The electrical box of a crawler saw hangs behind the motor pedestal, and this post carries its left half. One per machine, 120 a year.

Heights are from the pedestal's top face. The pedestal's rear wall is 5 mm steel with a 10 mm outer bend radius at the top. An earth terminal occupies it from 82.5 mm down. The wall's left edge is 25 mm from the post's centreline. The box's back lies 8 mm behind the wall and is held by two M8 screws on the centreline, at +21 and +309. The hood's roof is at +351.

The box weighs about 50 kg, with its centre of mass 100 mm behind its back. Count on half of it here, at jolts of 3 g; other supports hold the box's top against swaying. Outdoor use.

The 8 mm gap between pedestal and box suits a plain flat bar. I saw 50 x 8 mm S235 to 404 mm, tap it and weld it to the pedestal; nothing is bent or machined to shape.

It starts 77 mm below the pedestal's top, just above the earth terminal, which leaves 67 mm of flat wall to weld to. It ends at +327, 18 mm above the upper screw and under the roof. At 50 mm wide it sits flush with the wall's left edge.

Half the box at 3 g is 736 N, acting 104 mm from the bar's middle, so 77 N m. All of it is still in the bar at the lower screw, whose hole takes 8 mm of the width. With a section of (50 - 8) x 8² / 6 = 448 mm³ that is 171 MPa, against S235's yield of 235 MPa. The 8 mm also give each M8 thread one full diameter, so no nuts are needed behind the post.

The part in CadQuery (millimetres):

```python
"""Rear post. The solid's z runs up from the post's foot, 77 below the pedestal's top face.
POST_FOOT, POST_TOP and POST_BOLT_ZS are heights above the floor, where that face is at 477."""

import cadquery as cq

POST_W = 50
POST_T = 8
POST_FOOT = 400
POST_TOP = 804
POST_BOLT_ZS = (498, 786)

post = (
    cq.Workplane("YZ")
    .rect(POST_W, POST_TOP - POST_FOOT)
    .extrude(POST_T)
    .translate((0, 0, (POST_TOP - POST_FOOT) / 2))
)
bolt_holes = (
    cq.Workplane("YZ")
    .pushPoints([(0, z - POST_FOOT) for z in POST_BOLT_ZS])
    .circle(8 / 2)
    .extrude(POST_T)
)

result = post.cut(bolt_holes)
```
